An inspection ROV carries its housings in a frame with two rails along each side. This is the upper rail; the lower one lies 25 mm beneath it, held off by blocks. One piece must serve port and starboard.

Datum: x from the vehicle's centreline, y along it, bow negative. All bolts stand at x = 85 mm.

- Housing straps: M5 at y = -142, -31, 96 and 199, drawn to 150 N each.
- Corner arms: M4 at y = -217, -199, 217 and 235.
- Upright thrusters: M3 at y = -92, -77, 118 and 133. Each thruster pushes up to 35 N, up or down, at x = 160.
- A 1.8 mm antenna lead passes down at y = 172. Spare fixing points are wanted along the length.
- Room: x from 72 to 100.3 mm.
- Sea water; 300 a year.

The rail must tie three kinds of bolts together in sea water without adding much mass. Phenolic laminate is light, stiff and free of corrosion, and a flat outline can be routed from sheet with no tooling.

A thruster's 35 N acts 75 mm outboard of the bolts. The two rails resist that moment as a couple over at least 25 mm: 35 × 75 / 25 = 105 N sideways. Over the 111 mm between strap bolts this bends the rail, on edge, to about 8 MPa, so 3 mm is ample.

The width is 27 mm, from x = 73 to 100, which clears the room at both edges. The length is 474 mm, so 11 mm remains beyond each outermost arm bolt. Holes are 5.5, 4.5 and 3.4 mm for the three bolt sizes. There are ten more of 5 mm: the one at y = 172 passes the antenna lead, and nine are spare. All holes go straight through, so the rail turns over for the other side.

The model, in CadQuery:

```python
"""Deck rail."""

import cadquery as cq

CLEAR = {2: 2.4, 2.5: 2.9, 3: 3.4, 4: 4.5, 5: 5.5, 10: 10.2, 16: 16.2}
BOW_Y, STERN_Y = -228, 246
MID_Y, HALF_L = (BOW_Y + STERN_Y) / 2, (STERN_Y - BOW_Y) / 2
RAIL_IN, RAIL_OUT, RAIL_T, BOLT_X = 73, 100, 3, 85
SPARE_HOLES, SPARE_D = (-182, -165, -110, -2, 13, 28, 43, 58, 73, 172), 5
STRAP_Y = (-142, -31, 96, 199)
ROOT_BOLTS = (11, 29)
V_Y = (-112, 98)
V_BOLTS = (20, 35)

ROOT_Y = [MID_Y + end * (HALF_L - y) for end in (-1, 1) for y in ROOT_BOLTS]
BRACKET_Y = [y + off for y in V_Y for off in V_BOLTS]
RAIL_HOLES = {CLEAR[5]: STRAP_Y, CLEAR[4]: ROOT_Y, CLEAR[3]: BRACKET_Y}
holes = {**RAIL_HOLES, SPARE_D: SPARE_HOLES}

part = (
    cq.Workplane("XY")
    .box(RAIL_OUT - RAIL_IN, STERN_Y - BOW_Y, RAIL_T)
    .translate(((RAIL_IN + RAIL_OUT) / 2, MID_Y, 0))
    .edges("|Z and <X")
    .fillet(1)
)
for d, ys in holes.items():
    part = (
        part.faces(">Z")
        .workplane(origin=(0, 0, 0))
        .pushPoints([(BOLT_X, y) for y in ys])
        .hole(d)
    )

result = part
```
